Behind a robot joint's motor can sits a brake, and behind that two angle sensors and a drive board. One part must carry them all, true to the motor's axis. 400 a year.

- Datum: the can's rear face, depths rearward. The can is 67.94 mm outside, with M3 threads 8 deep at (±28.1, ±13).
- The brake is 47 mm across and 14 deep. Its ears and a wire post lie near the y axis and need access.
- Two readers, 2.5 thick, take M2 screws at radius 18.5, at 135° and 225°. They read at a 0.5 mm gap: one a ring whose rear face is at 19, the other a ring whose front face is at 31.
- A tube on the axis runs in a 12 × 21 × 5 bearing, from 22 to 27.
- The board's face is at 38, on M3 pillars 10 long at radius 20, at 45°, 180° and 315°. Transistors at x 16 to 31, y ±9, must be cooled into the can.

The two ring positions settle the heights: 19 plus 3 puts one reader's seat at 22, and 31 less 3 puts the other at 28. A 6 mm floor lies between them, with a leg at each side reaching down to the can.

The bridge is a strip 36 mm wide cut from a 73 mm round, so the brake's ears and the wire post stay open along y. The legs are 9 mm thick and leave 55 mm between them for the brake. A lip 2.5 mm high fits over the can's outside and centres the bridge. The bearing seat is bored on that same axis, 5 deep against a 1 mm edge.

It is milled from 6061, which also conducts heat. A pedestal 8.8 mm high rises under the transistors and leaves 1.2 mm for a soft thermal pad, so their heat flows through floor and leg into the can.

Readers on both sides share the two M2 holes through the floor.

The model, in CadQuery:

```python
"""Medium encoder bridge. The can's rear face lies at z = -18, and depths run from there toward -z."""

from math import cos, radians, sin, sqrt
import cadquery as cq

BEARING_PRESS = 0.012
LEAD_IN, EDGE = 0.5, 0.3
CLEAR = {2: 2.4, 2.5: 2.9, 3: 3.4, 4: 4.5, 5: 5.5, 6: 6.6}
CAN_WALL = 4
STACK = 62  # motor can to cap panel
SHORT_PILLAR = 10
BRIDGE_LEG, BRIDGE_FLOOR, BRIDGE_WIDTH, BRIDGE_WALL, BRIDGE_LIP, BRIDGE_HOLE, BRIDGE_SCREW_Y = 22, 6, 36, 9, 2.5, 19, 13
PAD_FROM = 16
PAD_WIDTH = 18
PAD = 1.2
READER_SCREW_R = 18.5
READER_SCREW_ANGLES = (135, 225)
BOARD_PILLAR_R = 20
BOARD_PILLAR_ANGLES = (45, 180, 315)
BRIDGE_BEHIND = BRIDGE_LEG + BRIDGE_FLOOR
TUBE_BEARING_OD, TUBE_BEARING_WIDTH = 21, 5
CAP = 80  # to the face of the cap's panel
MOTOR_OD = 60

back_z = STACK - CAP
can_r = MOTOR_OD / 2 + CAN_WALL


def polar(r, angle):
    return (r * cos(radians(angle)), r * sin(radians(angle)))


def board_pillars():
    return [polar(BOARD_PILLAR_R, a) for a in BOARD_PILLAR_ANGLES]


def bridge_screws():
    x = sqrt((can_r - 3) ** 2 - BRIDGE_SCREW_Y ** 2)
    return [(u * x, v * BRIDGE_SCREW_Y) for u, v in ((1, 1), (-1, 1), (-1, -1), (1, -1))]


def reader_screws():
    return [polar(READER_SCREW_R, a) for a in READER_SCREW_ANGLES]


BRIDGE_SEAT = TUBE_BEARING_OD - BEARING_PRESS

outer, pilot, floor = can_r + BRIDGE_LIP, can_r, back_z - BRIDGE_LEG
top, back, stop = back_z + BRIDGE_LIP, back_z - BRIDGE_BEHIND, floor - TUBE_BEARING_WIDTH
base = cq.Workplane("XY", origin=(0, 0, back))

half = BRIDGE_WIDTH / 2
x = sqrt(outer ** 2 - half ** 2)
part = (
    base.moveTo(x, -half)
    .threePointArc((outer, 0), (x, half))
    .lineTo(-x, half)
    .threePointArc((-outer, 0), (-x, -half))
    .close()
    .extrude(top - back)
    .edges("|Z").fillet(1)
)

half = (PAD_WIDTH + 1) / 2
x = sqrt(outer ** 2 - half ** 2)
pad = (
    base.moveTo(PAD_FROM, -half)
    .lineTo(x, -half)
    .threePointArc((outer, 0), (x, half))
    .lineTo(PAD_FROM, half)
    .close()
    .extrude(PAD - SHORT_PILLAR)
)
part = part.union(pad)

room = (
    cq.Workplane("XZ")
    .polyline([
        (0, top), (pilot + LEAD_IN, top), (pilot, top - LEAD_IN), (pilot, back_z),
        (outer - BRIDGE_WALL, back_z), (outer - BRIDGE_WALL, floor),
        (BRIDGE_SEAT / 2 + EDGE, floor), (BRIDGE_SEAT / 2, floor - EDGE), (BRIDGE_SEAT / 2, stop),
        (BRIDGE_HOLE / 2, stop), (BRIDGE_HOLE / 2, back), (0, back),
    ])
    .close()
    .revolve(360, (0, 0, 0), (0, 1, 0))
)
part = part.cut(room)

for places, d, depth in ((bridge_screws(), CLEAR[3], BRIDGE_BEHIND), (board_pillars(), 3, BRIDGE_FLOOR), (reader_screws(), 2, BRIDGE_FLOOR)):
    part = part.cut(base.pushPoints(places).circle(d / 2).extrude(depth))

result = part
```
